The lightning rod on top of a floodlight mast is a steel spike on a post. This is the post.

It stands on a flat round flange at z = 0, which has a 24 mm hole in its middle, and is steadied by four gussets up to z = 90. At z = 1,250 a plug closes the top; it reaches 40 mm down inside and will be turned to suit your bore. The plug holds a spike of 16 mm bar that rises 930 mm above the post.

Gusts press with 1 kPa. Lightning needs at least 50 mm² of steel at every section. Flange, gussets, post, plug and spike are welded, then dipped in zinc as one piece; the spike fills the plug's bore. Any opening left afterwards gets a tapered rubber stopper, 11.5 to 14.5 mm in diameter. 60 a year.

Wind asks little of this post. The gust puts 43 N on the post itself and about 15 N on the spike, which makes 52 N m at the flange. Tube of 34 × 3 has a modulus of 2,080 mm³, so the stress is 25 MPa, and S235 is ample. Its bore of 28 mm leaves a plug with about 6 mm of wall round the spike.

The tube's section is 292 mm², nearly six times what the lightning needs, so no separate conductor is run.

It is sawn square to 1,250 mm. Once plug and flange are welded on, the zinc bath makes a trap of it: the flange's hole opens the bottom, but air would stay under the plug. One 12 mm vent, centred at 1,198 mm, opens the top. Its edge is 6 mm below the plug, so the plug can't cover it. It goes through one wall only and fits the stopper. About 255 mm² of steel is left there.

The model, in CadQuery:

```python
"""Rod tube."""

import cadquery as cq

VENT_D = 12
SPINE_TOP = 2400
ROD_FLANGE_T = 10
ROD_D = 34
ROD_T = 3
ROD_STEP = 3690
PLUG_IN = 40
PLUG_OUT = 20
ROD_TUBE_L = ROD_STEP - PLUG_OUT - SPINE_TOP - 2 * ROD_FLANGE_T
ROD_VENT_Z = ROD_TUBE_L - PLUG_IN - VENT_D

vent = (
    cq.Workplane("YZ", origin=(0, 0, ROD_VENT_Z))
    .circle(VENT_D / 2)
    .extrude(-ROD_D)
)

tube = (
    cq.Workplane("XY")
    .circle(ROD_D / 2)
    .circle(ROD_D / 2 - ROD_T)
    .extrude(ROD_TUBE_L)
    .cut(vent)
)

result = tube
```
